Design the thumb latch that locks pruning shears shut. It swings on a rivet in one handle's lug; take the rivet's axis and the lug's face as datum.

The rivet's 2.5 mm shank passes through the latch, above a 3 mm shoulder that turns in the lug. Locked, the latch hooks behind a flat wall 10 mm from the axis, in a groove 3.6 mm wide whose floor lies 2.5 mm below the lug's face. Pulling the grips apart loads it with 375 N.

Unlocked, it swings back about 98° and must stay there during cutting: the lug has a vee for this, 0.45 mm deep with 30° flanks, and a spring washer pulls the latch down with up to 9 N. The grips' faces stand 4 mm above the lug, and the thumb has to find the latch over them. It gets wet and sappy. We make 50,000 a year.

A hook, a thumb pad and a detent in one piece about 16 mm long point to zinc die casting, tumbled and plated. The underside is the parting, with 2° of draft on plate and lip and 6° on the pad.

The plate is 2.4 mm thick. A lip hangs 2.3 mm below it and clears the groove's floor by 0.45 mm. It is 2.2 mm thick and 5.5 mm wide at the root. With 375 N about 1.4 mm down, it bends at roughly 120 MPa, which zinc can take. A 0.4 mm radius eases the inner corner.

The pad rises 3 mm above the plate, so its top stands 1.65 mm over the grips.

Under the latch runs a ridge 0.25 mm high with 30° flanks. The latch slides on it and drops into the vee when parked. Around the rivet the ridge is cut away, so the 3 mm shoulder bears on the plate itself. The hole is 2.6 mm.

CAD program (CadQuery, mm):

```python
"""Latch. Die cast, parted at its underside, z = 0, which lies 0.25 above the lug's face when locked. The rivet's axis is the z axis."""

import math

import cadquery as cq

DRAFT = 6
LUG_W = 8.2
LATCH_BODY = [(-3.5, -3.5, 3.3), (2.9, -3.5, 3.3), (4.1, 3, 12), (4.1, 12.2, 4), (-3.5, 12.2, 0.8)]
THUMB_PAD = [(2.9, 0.5, 1), (2.9, 10.9, 3), (-2.6, 10.9, 1.2)]
LATCH_T, PAD_H, LATCH_EDGE_R, LATCH_ROOT_R, LATCH_DRAFT = 2.4, 3, 0.6, 0.4, 2
LATCH_REACH, LIP_END, LIP_H = 10, 2, 2.3  # the lip under its free end
RIDGE_L, RIDGE_W, RIDGE_H, RIDGE_FLANK = 6.6, 1.5, 0.25, 30  # detent: a ridge under the latch
STUD_HOLE_D = 3.1
LATCH_HOLE_D = 2.6


def rounded(corners):
    """The face inside an outline."""
    points = [c[:2] for c in corners]
    shape = cq.Sketch().polygon(points + points[:1])
    for x, y, radius in corners:
        shape = shape.reset().vertices(cq.selectors.NearestToPointSelector((x, y, 0))).fillet(radius)
    return shape.reset()


def impression(corners, height, edge_radius, taper=DRAFT):
    """What one die forms over an outline: drafted walls and round edges."""
    return (
        cq.Workplane("XY")
        .placeSketch(rounded(corners))
        .extrude(height, taper=taper)
        .faces(">Z")
        .edges()
        .fillet(edge_radius)
    )


latch = impression(LATCH_BODY, LATCH_T, LATCH_EDGE_R, taper=LATCH_DRAFT).union(
    impression(THUMB_PAD, PAD_H, LATCH_EDGE_R).translate((0, 0, LATCH_T))
)
pad_root = latch.faces("|Z").faces(">Z[-2]").val().innerWires()[0]
latch = latch.newObject(pad_root.Edges()).fillet(LATCH_ROOT_R)

# lip
lip_outline = (
    rounded(LATCH_BODY)
    .push([(LIP_END - LUG_W / 2, LATCH_REACH + LUG_W / 2)])
    .rect(LUG_W, LUG_W, mode="i")
    .reset()
)
lip = cq.Workplane("XY").placeSketch(lip_outline).extrude(LIP_H, taper=LATCH_DRAFT).mirror("XY")
latch = (
    latch.union(lip)
    .edges(cq.selectors.NearestToPointSelector((0, LATCH_REACH, 0)))
    .fillet(LATCH_ROOT_R)
)

# detent ridge
ridge_crest = RIDGE_W / 2 - RIDGE_H / math.tan(math.radians(RIDGE_FLANK))
ridge = (
    cq.Workplane("XZ")
    .polyline([(-RIDGE_W / 2, 0), (-ridge_crest, -RIDGE_H), (ridge_crest, -RIDGE_H), (RIDGE_W / 2, 0)])
    .close()
    .extrude(RIDGE_L / 2, both=True)
)
stud_hole = cq.Workplane("XY").circle(STUD_HOLE_D / 2).extrude(-RIDGE_H)
latch_hole = cq.Workplane("XY").circle(LATCH_HOLE_D / 2).extrude(LATCH_T, taper=-LATCH_DRAFT)

result = latch.union(ridge).cut(stud_hole).cut(latch_hole)
```
